- Bearing and brake in one hinge of a food warmer's lid. It lets the lid turn, yet helps to hold it at any angle.
- Datum: the outer face of the lid's steel arm, which turns (mm).
- The arm's face is flat and rounded to 22.5 about the pivot.
- Pin: 12 across, turns with the arm.
- Hinge plate: fixed, 3 thick, 16.2 hole, inner face 6 from the datum. A thrust washer, 1.5 thick with a 16.2 bore, lies on its far side.
- Springs press the stack together with 530 N, within 10%.
- The lid's weight turns each hinge with up to 2.2 N m. The thrust washer resists 0.66 of this.
- Radial load up to 460 N.
- Steam close to 100 °C, no lubricant.
- Two per product, 4,800 a year.

The bush must supply the missing 1.54 N m by dry friction, and do it in hot steam. I turn it from phenolic laminate, a thermoset that doesn't soften at 100 °C.

Drag grows with radius, so the flange is 40 mm across, nearly as large as the arm's face allows. A recess 36 mm across and 0.5 mm deep leaves only the rim bearing. At a friction of 0.2 it gives 0.2 x 530 x 19 = 2.0 N m; a full flat face would give about 1.5. But the bush slips where it drags less, and at the same friction that is on the hinge plate, with about 1.6 N m, which is only just enough. With springs 10% weaker it is 1.42 N m, and the thrust washer adds 0.59: together 2.0 of the 2.2 N m needed. So the bush as drawn misses the need. The flange's other face must get the same recess, round the neck. Both faces then drag with 2.0 N m, or 1.8 with the weakest springs, where 1.6 is needed. The friction needs testing on a sample.

The flange is 6 mm thick. A 16 mm neck, 4 mm long, passes through the plate and centres the thrust washer. It carries the radial load at 460 / (16 x 3) = 9.6 MPa. The bore is 12.2 mm.

The model, in FreeCAD:

```python
"""Friction bush. z = 0 is the hinge plate's inner face, 6 out from the datum; +Z points away from the arm."""

import FreeCAD as App
import Part
from FreeCAD import Vector

BUSH_D, BUSH_T, BUSH_NECK, BUSH_NECK_L, BUSH_BORE = 40, 6, 16, 4, 12.2
RECESS_D, RECESS_DEPTH = 36, 0.5  # the bush bears on the arm with its rim alone

bottom = Vector(0, 0, -BUSH_T)
length = BUSH_T + BUSH_NECK_L

flange = Part.makeCylinder(BUSH_D / 2, BUSH_T, bottom)
neck = Part.makeCylinder(BUSH_NECK / 2, length, bottom)
bore = Part.makeCylinder(BUSH_BORE / 2, length, bottom)
bush = flange.fuse(neck).cut(bore)
recess = Part.makeCylinder(RECESS_D / 2, RECESS_DEPTH, bottom)

result = bush.cut(recess).removeSplitter()
Part.show(result)
```
